- The half of a pipe union that stays on a fixed pipe; a nut pulls a ball nose into it to seal, metal to metal.
- Measured from the face toward the ball, into the part.
- Ball: radius 25 mm, centre 16.4 mm outside the face when seated. Its nose is cut off at 33 mm diameter, 2.4 mm inside.
- Nut: female M45 × 2, 42.8 mm over its crests, covering the first 11.6 mm. It is 52 mm across flats.
- Pipe: male 1-11.5 NPT to ASME B1.20.1, entering from the far end by up to 21.2 mm. It must not touch the ball.
- A wrench holds this part while the nut is tightened to 80 N m. With anti-seize on the nut's thread and lip and on the seat, this seats the ball with 11 kN.
- Chilled water or glycol mix at 20.7 bar; condensation outside.
- 5,000 pieces a year.

The pipe's reach sets the length: at 24 mm, the nose lies 21.6 mm from the pipe's mouth, 0.4 mm beyond the deepest pipe. The seat is a 90 degree cone, 38 mm at the face and about 3 mm deep, which the ball touches at 35.4 mm diameter. The pipe thread runs out into it.

The outside thread is 12 mm long with a 1.3 mm lead-in. Behind it, 12 mm of flats stay free of the nut for the wrench. There are eight, 39 mm across. Their corners reach 42.2 mm, just under the M45 × 2 root of 42.5 mm, so the threading tool runs out over them; six flats would stand 45 mm over the corners and block it.

It is investment cast in 316 with its flats and a 0.7 mm fillet where they meet the thread. The pipe thread is cut first; seat and outside thread follow in one chucking, so the nut pulls square to the seat.

The model, in CadQuery:

```python
"""Thread piece. The half of the union that stays on the pipe."""

from math import cos, radians, tan
import cadquery as cq

EDGE = 0.5
CAST_R = 0.7  # inside corners of the castings
CROWN = 30  # degrees from the end face, on the corners of wrench flats
PIPE_D = 33.4
NPT_TAPER = 1 / 16
NPT_TIP_D = 32.6
NPT_HAND_TIGHT = 10.2
NPT_MOUTH_D = NPT_TIP_D + NPT_HAND_TIGHT * NPT_TAPER
NPT_SINK_D = PIPE_D + 2 * EDGE
SEAT_D = 38
SEAT_L = 3  # the pipe thread runs out into the cone here
UNION_D = 45
UNION_LEAD = 1.3
FLATS = 8
PIECE_AF = 39
PIECE_FACE_D = 38
PIECE_L = 24
PIECE_THREAD_L = 12


def turned(profile):
    """A body of revolution about z through (diameter, z) points."""
    points = [(0, profile[0][1]), *((d / 2, z) for d, z in profile), (0, profile[-1][1])]
    return cq.Workplane("XZ").polyline(points).close().revolve(360, (0, 0, 0), (0, 1, 0))


def crown(face_d, d):
    """How far the crown has fallen from the face at diameter d."""
    return (d - face_d) / 2 * tan(radians(CROWN))


def flats(across, count, face_d, z0, z1):
    """Wrench flats from z0 to z1, crowned at both ends."""
    corners = across / cos(radians(180 / count))
    wide = corners + 1
    return (
        cq.Workplane("XY", origin=(0, 0, z0))
        .polygon(count, corners)
        .extrude(z1 - z0)
        .intersect(turned([(face_d, z0), (wide, z0 + crown(face_d, wide)), (wide, z1 - crown(face_d, wide)), (face_d, z1)]))
    )


UNION_MALE = [(UNION_D - 2 * UNION_LEAD, 0), (UNION_D, UNION_LEAD)]
NPT_SMALL_D = NPT_MOUTH_D - (PIECE_L - SEAT_L) * NPT_TAPER

piece = (
    turned([*UNION_MALE, (UNION_D, PIECE_THREAD_L - EDGE), (UNION_D - 2 * EDGE, PIECE_THREAD_L)])
    .union(flats(PIECE_AF, FLATS, PIECE_FACE_D, PIECE_THREAD_L / 2, PIECE_L))
    .edges("%LINE and #Z")
    .fillet(CAST_R)
)
# Seat and 1 in NPT female thread. It is cut 1:16 from NPT_MOUTH_D, and drawn plain at its least major diameter
piece = piece.cut(
    turned([(SEAT_D, 0), (NPT_SMALL_D, (SEAT_D - NPT_SMALL_D) / 2), (NPT_SMALL_D, PIECE_L - (NPT_SINK_D - NPT_SMALL_D) / 2),
            (NPT_SINK_D, PIECE_L)])
)

result = piece
```
